Four wheels carry a breaker truck of up to 115 kg; on uneven ground two of them may bear it all. Each turns on a stub that sticks out of the truck's side. Design that stub: 6000 a year.

It sits in a 10.2 mm hole in a 2 mm steel wall. The wheel is 19.4 mm wide, needs about 0.3 mm of play at each side, and has a plain bush of 14 mm bore and 15 mm length. The wheel must not come off outward.

For transport, a 2.5 mm thick angle with a 24.2 mm hole is hung over the stub's outer end and screwed to the pallet. It is slipped off by hand on site.

The cubicle leaves 27 mm outside the wall. The stub has to be held from outside while it is tightened. Dust and occasional condensation are normal.

Journal, shoulder, head and thread are all round and lie on one axis, so the stub is a special screw, cold headed from 23MnB4 with a rolled M10 and zinc plated. At 6000 a year this beats turning, which would cut two thirds of a 24 mm bar into chips.

The journal is 13.9 mm thick, for 0.1 mm of play in the bush, and 20 mm long, which gives the wheel its 0.6 mm in all. The 24 mm head keeps the wheel on. It is 4 mm high and plain outside, so the shipping angle hangs on it; an 8 mm hexagon socket in its face holds it while the nut is tightened.

The thread stops 1.5 mm short of the shoulder, still inside the 2 mm wall, so the nut clamps fully.

Two wheels carrying all give 115 x 9.81 / 2 = 564 N each. With that load at the wheel's outer edge, 21 mm from the thread, the thread's 8.2 mm core sees 564 x 21 / 54 mm³ = about 220 MPa.

The part in CadQuery (millimetres):

```python
"""Axle. Cold headed; its M10 is rolled to one pitch short of the shoulder."""

from math import sqrt
import cadquery as cq

AXLE_L = 20
AXLE_HEAD_R = 12
AXLE_HEAD_H = 4
AXLE_SOCKET = (8, 4)
AXLE_THREAD_L, WHEEL_BUSH = 14, (14, 16, 15)  # wrapped bush ISO 3547


def section(points):
    """Half the section of a round piece about z: corners (radius, z)."""
    return cq.Workplane("XZ").polyline(points).close()


def round_rim(body, r, z, radius):
    """Fillet the circular edge of radius r at height z."""
    return body.edges("%CIRCLE").filter(
        lambda e: abs(e.radius() - r) < 1e-3 and abs(e.Center().z - z) < 1e-3
    ).fillet(radius)


COARSE = {4: 0.7, 5: 0.8, 6: 1, 8: 1.25, 10: 1.5, 12: 1.75, 16: 2}
AXLE_R, AXLE_BLANK_R = WHEEL_BUSH[0] / 2 - 0.05, (10 - 0.65 * COARSE[10]) / 2

top, (flats, deep) = AXLE_L + AXLE_HEAD_H, AXLE_SOCKET
part = section([
    (0, -AXLE_THREAD_L), (4, -AXLE_THREAD_L), (5, 1 - AXLE_THREAD_L), (5, -COARSE[10]),
    (AXLE_BLANK_R, -COARSE[10]), (AXLE_BLANK_R, 0), (AXLE_R, 0),
    (AXLE_R, AXLE_L), (AXLE_HEAD_R, AXLE_L), (AXLE_HEAD_R, top), (0, top),
]).revolve(360, (0, 0, 0), (0, 1, 0))

for r, z, radius in [
    (AXLE_BLANK_R, 0, 0.4),
    (AXLE_R, 0, 0.2),
    (AXLE_R, AXLE_L, 0.7),
    (AXLE_HEAD_R, AXLE_L, 0.2),
    (AXLE_HEAD_R, top, 0.8),
]:
    part = round_rim(part, r, z, radius)

socket = cq.Workplane("XY", origin=(0, 0, top)).polygon(6, 2 * flats / sqrt(3)).extrude(-deep)

result = part.cut(socket)
```
